A robot's scrubbing module is pulled out sideways for rinsing, and this part guides and carries it. The module has a T on its roof: head 26 mm wide and 3 mm thick, stem 3 mm, 410 mm long. Take the robot's middle and the underside of the T's head as datum. The module's roof lies 5 mm below it. In place, the T reaches from 195 mm on the exit side to 215 mm on the other, where a drive plate closes the end at 226 mm with two M4 screws, 22 mm apart. A carrier grips the rear face with M4 screws at 0 and ±70 mm, and two pipe clips sit on the front face at ±140 mm, all 8.3 mm above datum. An M8 ball plunger, 16 mm long, presses on the T from above at 195 mm on the drive side. The module can be pushed fore and aft with 290 N at floor level, 81 mm below. Wet, gritty; 2,000 a year.

The section is the same over the whole length, so I extrude it in 6063-T6, saw it to 426 mm and only drill and tap it. Milling a T-slot that long would cost far more per piece.

The slot leaves the T 0.2 mm to each side and 0.3 mm in height, enough for grit without letting the module rattle. Of the 5 mm under the T, the lips take 3.5 and leave 1.5 mm to the module's roof. A catch tilts the T with 290 x 0.081 = 23.5 N m. Over its 26 mm that is 900 N, or 2.2 N/mm of length. If the T bore on the lip's inner edge instead, 11 mm out, the arm would shrink to 15 mm and the load grow to 3.8 N/mm; even then the lip sees only about 20 MPa.

Above the slot stand 9.7 mm of solid metal, which give the M4 threads room and the plunger its thread. Anodising hardens the sliding faces against grit.

CAD program (OpenSCAD, mm):

```openscad
/* Rail. x = 0 is the robot's middle and z = 0 the floor; the underside of the T's head is z = 81, the T's middle y = -115.
The module leaves toward -x; the front is -y. */

$fn = 96;
eps = 0.01;

WALL = 3;
SIDES = [1, -1];
RAIL_THREAD = 9;
ROLLER_Y = -115;
TEE_W = 26;
TEE_Z = 81;
TEE_PLAY = [0.2, 0.3];
RAIL_X = [-200, 226];
RAIL_W = 36;
RAIL_Z = [77.5, 94];
RAIL_SCREW_Z = 89.3;
RAIL_END_Y = 11;
PLUNGER_X = 195;
PLUNGER_D = 8;
DRIP_CLIPS = [-140, 140];
CARRIER_SCREWS = [-70, 0, 70];

// A round hole from the origin up along z, open at its mouth.
module hole(d, depth) {
    translate([0, 0, -eps])
        cylinder(d = d, h = depth + eps);
}

module rail_section() {
    low = RAIL_Z[0];
    high = RAIL_Z[1];
    edge = RAIL_W / 2;
    slot = TEE_W / 2 + TEE_PLAY[0];
    roof = TEE_Z + WALL + TEE_PLAY[1];
    polygon([
        [2.2, low], [edge, low], [edge, high],
        [-edge, high], [-edge, low], [-2.2, low],
        [-2.2, TEE_Z], [-slot, TEE_Z], [-slot, roof],
        [slot, roof], [slot, TEE_Z], [2.2, TEE_Z]
    ]);
}

module rail() {
    difference() {
        translate([RAIL_X[0], ROLLER_Y, 0])
            rotate([90, 0, 90])
                linear_extrude(RAIL_X[1] - RAIL_X[0])
                    rail_section();

        for (x = CARRIER_SCREWS)
            translate([x, ROLLER_Y + RAIL_W / 2, RAIL_SCREW_Z])
                rotate([90, 0, 0])
                    hole(4, RAIL_THREAD);

        for (x = DRIP_CLIPS)
            translate([x, ROLLER_Y - RAIL_W / 2, RAIL_SCREW_Z])
                rotate([-90, 0, 0])
                    hole(4, RAIL_THREAD);

        for (s = SIDES)
            translate([RAIL_X[1], ROLLER_Y + s * RAIL_END_Y, RAIL_SCREW_Z])
                rotate([0, -90, 0])
                    hole(4, RAIL_THREAD);

        // The plunger's hole, and a wider one below the slot.
        translate([PLUNGER_X, ROLLER_Y, RAIL_Z[1]])
            rotate([180, 0, 0])
                hole(PLUNGER_D, RAIL_Z[1] - TEE_Z - WALL);
        translate([PLUNGER_X, ROLLER_Y, RAIL_Z[0]])
            hole(PLUNGER_D + 1, TEE_Z - RAIL_Z[0] + eps);
    }
}

rail();
```
